A toy truck's two headlamps flash red, each lit by a 3 mm LED from inside the cab, so 200,000 lenses are needed a year. From the lamp's axis at the cab's face: the wall is 1.5 mm thick with a 5.6 mm hole, and the cab's flank is 8.4 mm outboard, round a corner of 5 mm radius, and leans inward by 1.8° toward the roof. The bumper lies 6.7 mm below, and a trim piece ends 6.5 mm above and comes to a point 8.7 mm inboard. The LED's flange rests 3 mm behind the face, and its tip reaches 1.2 mm in front of it. The lens sees indoor play, knocks and small fingernails.

The lens has to pass light and look like glass, so it is moulded in clear red polystyrene on polished steel. PS is too brittle to snap in. A 5.4 mm socket, 3 mm long, goes through the cab's hole and is fixed with solvent cement.

The socket's 3.1 mm bore takes the LED and ends 1.4 mm in front of the face. That clears the LED's tip and leaves 1.2 mm of plastic ahead of it. Brittle PS shrinks onto the core, and with straight walls it can stick there and crack. Socket and bore therefore have 0.5° of draft each: at the rear end the bore opens to 3.18 mm and the socket narrows to 5.35 mm.

The outline is a blunt arrow, about 17 × 13 mm, that fills the space between bumper and trim. At its outer end a lip follows the cab's corner back by 2 mm, so the lamp also shows from the side. The lip's end stands about 1 mm proud of the cab's corner, and a nail can catch there. The lens then tips about its inboard point, which doubles the pull on the socket: 20 N at the nail puts 40 N on 25 mm² of cement, or 1.6 MPa, and a sound joint bears several. Top and bottom are alike, so the same lens fits left and right. A ring 0.4 mm deep marks the front.

CAD program (CadQuery, mm):

```python
"""Headlamp lens. Headlamp lens: x outward, z forward from the cab's face. Its socket takes a 3 mm LED."""

from math import radians, tan
import cadquery as cq

DRAFT = 1
SOCKET_DRAFT = 0.5  # of the socket and its bore, so that brittle PS comes off the core
CAB_HALF = 37.7
SILL = 17
LEAN = 1.8
LAMP_X = 28.5
LAMP_Z = 41


def rounded_bar(x0, x1, z0, z1, r):
    """A bar along y, with its long edges rounded."""
    return (
        cq.Workplane("XZ")
        .center((x0 + x1) / 2, (z0 + z1) / 2)
        .rect(x1 - x0, z1 - z0)
        .extrude(8, both=True)
        .edges("|Y")
        .fillet(r)
    )


def cab_side(z):
    return CAB_HALF - (z - SILL) * tan(radians(LEAN))


LENS = [(8.6, -6.4), (8.6, 6.4), (-4, 6.4), (-8.5, 0), (-4, -6.4)]

corner = cab_side(LAMP_Z - 6.4) - LAMP_X

outline = cq.Sketch().polygon(LENS + LENS[:1]).vertices().fillet(1.2).reset()
front = cq.Workplane("XY").placeSketch(outline).extrude(2.6, taper=DRAFT)
back = cq.Workplane("XY").placeSketch(outline).extrude(2, taper=DRAFT).mirror("XY")

boss = cq.Workplane("XY").circle(5.4 / 2).extrude(3, taper=SOCKET_DRAFT).mirror("XY")
mouth = 3.1 / 2 + (3 + 1.4) * tan(radians(SOCKET_DRAFT))  # the bore's radius at its rear end
socket = cq.Workplane("XY", origin=(0, 0, -3)).circle(mouth).extrude(3 + 1.4, taper=SOCKET_DRAFT)
groove = cq.Workplane("XY", origin=(0, 0, 2.2)).circle(9 / 2).circle(6.6 / 2).extrude(0.4)

result = (
    front.union(back)
    .intersect(rounded_bar(-20, corner + 0.9, -12, 2.6, 4))
    .cut(rounded_bar(-20, corner, -12, 0, 5))
    .union(boss)
    .cut(socket)
    .cut(groove)
)
```
